- Joins a winch's crank to its shaft and, by screwing along it, clamps the load brake. Datum: the outer face of the brake's outer friction disc.
- Disc: 60 mm outside, 21 mm bore. It wears, and the hub must follow it.
- Shaft: M14 x 2, threaded from 4 mm out from the datum to its end 22 mm out, at a stop washer 18 mm across. A plain spigot, 20 mm in diameter, stands 0.5 mm proud of the disc.
- The brake needs 1 mm of slack to let go.
- Crank: 6 mm steel plate, inner face 15 mm out, to be fixed for good.
- 40 Nm from the crank.
- The brake must still bite with a wet disc (friction about 0.1) on a dry thread (about 0.2).
- Outdoors, salt spray. One per winch, 600 a year.

The brake bites only if the disc's grip on the hub beats the thread's friction. A dry M14 x 2 thread resists like a lever arm of 6.35 x tan 15.9° = 1.8 mm. The hub therefore bears far out: its flange is 60 mm across, and its face is relieved by 1 mm inside 42 mm. The mean radius is then 25.8 mm, and a disc friction of 0.07 is enough. Bearing over the whole face, it would need 0.083, which leaves little below 0.1.

It is turned from S355 bar, with brake face and thread cut in one set-up so that they are square.

A recess, 20.5 mm across and 6 mm deep, clears the spigot and the unthreaded start of the shaft, so that the hub can follow 2 mm of wear. Beyond it, 15 mm of thread remains. At 21 mm long, the hub stops 1 mm short of the washer, which is half a turn of slack.

The outer end steps down to 24 mm. The crank plate fits over it against the shoulder and is welded. Hub and crank are then zinc plated against the salt, and the thread is greased.

The model, in CadQuery:

```python
"""Crank hub. Tapped M14."""

import cadquery as cq

SHAFT_D = 14
SPIGOT_D = 20
HUB_L = 21
DISC_D, HUB_RELIEF = 60, (42, 1)  # the hub bears only on the disc's rim, so that a wet disc still holds it against a dry thread
HUB_RECESS = (SPIGOT_D + 0.5, 6)
CRANK_T = 6
CRANK_BOSS = 24

# disc and hub, with a fillet between them
body = (
    cq.Workplane("XY")
    .circle(DISC_D / 2).extrude(7)
    .union(cq.Workplane("XY").circle(15).extrude(HUB_L - CRANK_T))
    .faces("|Z").faces("<Z[1]")
    .edges(cq.selectors.RadiusNthSelector(0))
    .fillet(0.8)
)

# boss for the crank, then the bore, the spigot's recess and the relief
result = (
    body
    .union(cq.Workplane("XY", origin=(0, 0, HUB_L - CRANK_T)).circle(CRANK_BOSS / 2).extrude(CRANK_T))
    .cut(cq.Workplane("XY").circle(SHAFT_D / 2).extrude(HUB_L))
    .cut(cq.Workplane("XY").circle(HUB_RECESS[0] / 2).extrude(HUB_RECESS[1]))
    .cut(cq.Workplane("XY").circle(HUB_RELIEF[0] / 2).extrude(HUB_RELIEF[1]))
)
```
